In a diffusion pump, oil vapour leaves a vertical chimney through a ring of holes. This piece must turn it downwards and outwards onto a cold wall of 118 mm bore. It also has to guide the jet from the stage above outwards.

Let z = 0 be the chimney's flat top. The chimney is aluminium, 84 mm outside, its top edge rounded to 4.5 mm; its 24 holes of 7 mm are centred at z = -7.5. A second aluminium chimney rises through a 63.2 mm hole in the middle, 60 mm outside above z = 0 and 62 mm below, which leaves a shoulder. The piece rides on that shoulder and lifts out with the second chimney. The next stage's lip, 82 mm across, ends at z = 15.

Keep at least 5 mm free at the cold wall for the pumped gas. Everything runs at about 220 °C in vacuum, with negligible force. 200 a year.

Aluminium matches both chimneys, so the fits survive 220 °C and the piece can be welded to the second chimney. The bead goes round the top, at z = 14, since at the shoulder the 63.2 mm hole leaves it only 0.6 mm. It is turned from hollow bar, since every face is round.

The 60.2 mm hole slips over the inner chimney and rests on the 62 mm shoulder. Below, a seat 84.6 mm across and 3 mm deep drops over the outer chimney. It reaches only the rounded edge, with 0.7 mm a side, so it is the second chimney in its 63.2 mm hole that centres the skirt, with 0.6 mm a side.

From there the inside opens from 89 to 104 mm at z = -18. This cone covers the holes and sends the vapour down and outwards. The lip is 106 mm outside, which leaves 6 mm to the cold wall, or 5.3 mm where the skirt sits fully to one side.

On top, a 45° crown runs from 92 mm up to 64 mm at z = 14. It throws the upper jet outwards and stays 1 mm below the next lip.

CAD program (CadQuery, mm):

```python
"""Lower skirt."""

import cadquery as cq

SLIP = 0.1
EDGE = 0.4
JET_PLAY = 0.6
OUTER = (84, 145, 24, 7)
MIDDLE = (60, 178, 16, 5)
SKIRT_CROWN, SKIRT_SEAT, SKIRT_ROOM, SKIRT_DROP, SKIRT_FLARE = 14, 3, 5, 18, 20


def half_section(*corners):
    """The sketch of a turned piece, from corners (diameter, z)."""
    return cq.Workplane("XZ").polyline([(d / 2, z) for d, z in corners]).close()


d = OUTER[0]
hole = MIDDLE[0] + 2 * SLIP

seat, room, lip = d + JET_PLAY, d + SKIRT_ROOM, d + SKIRT_FLARE
result = half_section(
    (hole, 0),
    (seat, 0),
    (seat, EDGE - SKIRT_SEAT),
    (seat + 2 * EDGE, -SKIRT_SEAT),
    (room, -SKIRT_SEAT),
    (lip, -SKIRT_DROP),
    (lip + 2, -SKIRT_DROP),
    (lip + 2, 2 - SKIRT_DROP),
    (room + 3, 0),
    (room + 3 - 2 * SKIRT_CROWN, SKIRT_CROWN),
    (hole, SKIRT_CROWN),
).revolve(360, (0, 0, 0), (0, 1, 0))
```
